- Second-stage belt wheel that turns freely on a robot's shoulder axle and drives a smaller pulley fixed to its side.
- Three places per arm, one common piece: one elbow drive, two wrist drives.
- Belts: HTD 5M, 15 wide. Reduction 3.6:1 from 20 teeth at the elbow, 4.5:1 from 16 teeth at the wrist.
- Axle Ø15.95; flanged bush 16 × 20, entering 6 mm from the side away from the pulley.
- Pulley: spigot Ø24.95 × 3, four M4 screws on Ø36 at 45°. The elbow's also has a 6 mm dowel 18 mm from the centre, reaching 8 mm in.
- Peak torque 35.5 N m at the elbow.
- A reed switch facing the pulley side needs a Ø6 × 3 magnet 46 mm from the centre.
- Behind the wheel, 4.2 mm from its back, stands the next wheel or pulley on the axle; the 2 mm flanges of their two bushes leave 0.2 mm of play between them. Round the rim, nothing else within 75 mm of the axle.
- 180 a year.

Both ratios lead to the same wheel: 20 × 3.6 = 16 × 4.5 = 72 teeth. One turned 6061 part, black anodised, therefore serves all three places, and the wrist wheels leave the dowel hole empty.

The wheel is 16 mm wide for the 15 mm belt. A Ø25 recess, 3.2 mm deep, centres the pulley's spigot, and four M4 threads run through the hub.

At the elbow the dowel secures the torque. If it took all 35.5 N m, the force would be 35.5 / 0.018 = 1,970 N, and the pressure in the wheel 1,970 / (6 × 8) = 41 MPa. The hole is a slip fit, so the pair can be parted.

The hub stays solid to 24 mm radius round these holes. Beyond it a pocket leaves a 7 mm web with five 22 mm windows. The magnet's hole falls in the web between two windows.

The part in build123d (millimetres):

```python
"""Drive wheel."""

import math
from typing import NamedTuple
from build123d import *

PLATE = 3
PLAY = 0.2
SHAFT_FIT = 0.05
REAM_FIT = 0.02
LEAD_IN = 0.5
MAGNET_R = 46
MAGNET_D = 6


class ToothForm(NamedTuple):
    pitch: float
    land: float  # from the pitch line in to the pulley's rim
    back: float  # from the pitch line out to the belt's back
    groove: float  # diameter of the round groove
    sunk: float  # the groove's middle under the rim
    tip: float  # radius that flares the groove into the rim
    tooth: tuple  # the belt's: radius, height, root radius


HTD5 = ToothForm(5, 0.57, 1.17, 3.1, 0.5, 0.5, (1.49, 2.06, 0.43))
WHEEL_TEETH = 72
WHEEL_W = 16
RIM_RISE = 3.5
BUSH = (16, 20, 8, 24, 2)  # flanged sintered bush: bore, outside, length, flange, its thickness
BUSH_D = BUSH[1]
SPIGOT_D, BOLT_PCD = 25, 36  # the recess for the pulley's spigot, and the circle of its screws
DOWEL = (BOLT_PCD / 2, 0)
DOWEL_D = 6
WHEEL_WEB = 7
WHEEL_POCKET, WHEEL_WINDOWS = (24, 50), (37, 22)
LOW = (Align.CENTER, Align.CENTER, Align.MIN)


def polar(radius, degrees):
    return radius * math.cos(math.radians(degrees)), radius * math.sin(math.radians(degrees))


def ring(diameter, count=4, start=45):
    return [polar(diameter / 2, start + k * 360 / count) for k in range(count)]


def rim_radius(form, teeth):
    return form.pitch * teeth / (2 * math.pi) - form.land


def section(points, broken=()):
    """Half section of a turned piece from (radius, z) corners; those numbered in broken get a lead-in chamfer."""
    with BuildSketch() as half:
        Polygon(*points, align=None)
        if broken:
            chamfer([v for v in half.vertices() if any(math.dist((v.X, v.Y), points[k]) < 1e-6 for k in broken)], LEAD_IN)
    return Plane.XZ * half.sketch


def tip_angle(form, teeth):
    """From a groove's middle to the centre of the tip radius beside it, in degrees."""
    rim = rim_radius(form, teeth)
    groove, tip, between = rim - form.sunk, rim - form.tip, form.groove / 2 + form.tip
    return math.degrees(math.acos((groove ** 2 + tip ** 2 - between ** 2) / (2 * groove * tip)))


def pulley_outline(form, teeth):
    rim, beside, edges = rim_radius(form, teeth), tip_angle(form, teeth), []
    for k in range(teeth):
        middle, step = k * 360 / teeth, 360 / teeth
        groove, flanks = Vector(polar(rim - form.sunk, middle)), []
        for angle in (middle - beside, middle + beside):
            tip = Vector(polar(rim - form.tip, angle))
            outward, inward = tip.normalized(), (groove - tip).normalized()
            edges.append(Edge.make_three_point_arc(*[tip + toward * form.tip for toward in (outward, (outward + inward).normalized(), inward)]))
            flanks.append(tip + inward * form.tip)
        edges.append(Edge.make_three_point_arc(flanks[0], polar(rim - form.sunk - form.groove / 2, middle), flanks[1]))
        edges.append(Edge.make_three_point_arc(*[polar(rim, middle + angle) for angle in (beside, step / 2, step - beside)]))
    return Wire(edges)


def cut_teeth(form, teeth, z0, z1):
    """Takes away all that lies outside the teeth between two heights."""
    waste = Face(Wire.make_circle(rim_radius(form, teeth) + 2 * RIM_RISE), [pulley_outline(form, teeth)])
    extrude(Pos(0, 0, z0) * waste, amount=z1 - z0, dir=(0, 0, 1), mode=Mode.SUBTRACT)


def pierce(places, diameter, t):
    """Holes through a sheet of thickness t, each up from z = 0 of its place."""
    with Locations(*places):
        Cylinder(diameter / 2, t, align=LOW, mode=Mode.SUBTRACT)


def spots(points, z=0):
    return [Pos(x, y, z) for x, y in points]


def blank_radius(form, teeth):
    return rim_radius(form, teeth) + RIM_RISE


def cut_ring_pocket(radii, z, depth):
    with BuildSketch(Plane.XY.offset(z), mode=Mode.PRIVATE) as pocket:
        Circle(radii[1])
        Circle(radii[0], mode=Mode.SUBTRACT)
    extrude(pocket.sketch, amount=depth, mode=Mode.SUBTRACT)


DOWEL_SLIP = DOWEL_D + 2 * REAM_FIT
teeth = WHEEL_TEETH
width = WHEEL_W
pocket = WHEEL_POCKET
windows = WHEEL_WINDOWS
pocket_from = -WHEEL_W
dowel = DOWEL_SLIP

outside = blank_radius(HTD5, teeth)
with BuildPart() as wheel:
    revolve(section([(BUSH_D / 2, -width), (outside, -width), (outside, 0), (SPIGOT_D / 2, 0), (SPIGOT_D / 2, -PLATE - PLAY), (BUSH_D / 2, -PLATE - PLAY)], (0, 3)), Axis.Z)
    cut_ring_pocket(pocket, pocket_from, width - WHEEL_WEB)
    pierce(spots(ring(2 * windows[0], 5, 0), -width), windows[1], width)
    pierce(spots(ring(BOLT_PCD), -width), 4, width)
    pierce(spots([DOWEL], -width), dowel, width)
    pierce(spots([(-MAGNET_R, 0)], -width), MAGNET_D + SHAFT_FIT, width)
    cut_teeth(HTD5, teeth, -width, 0)

result = wheel.part
```
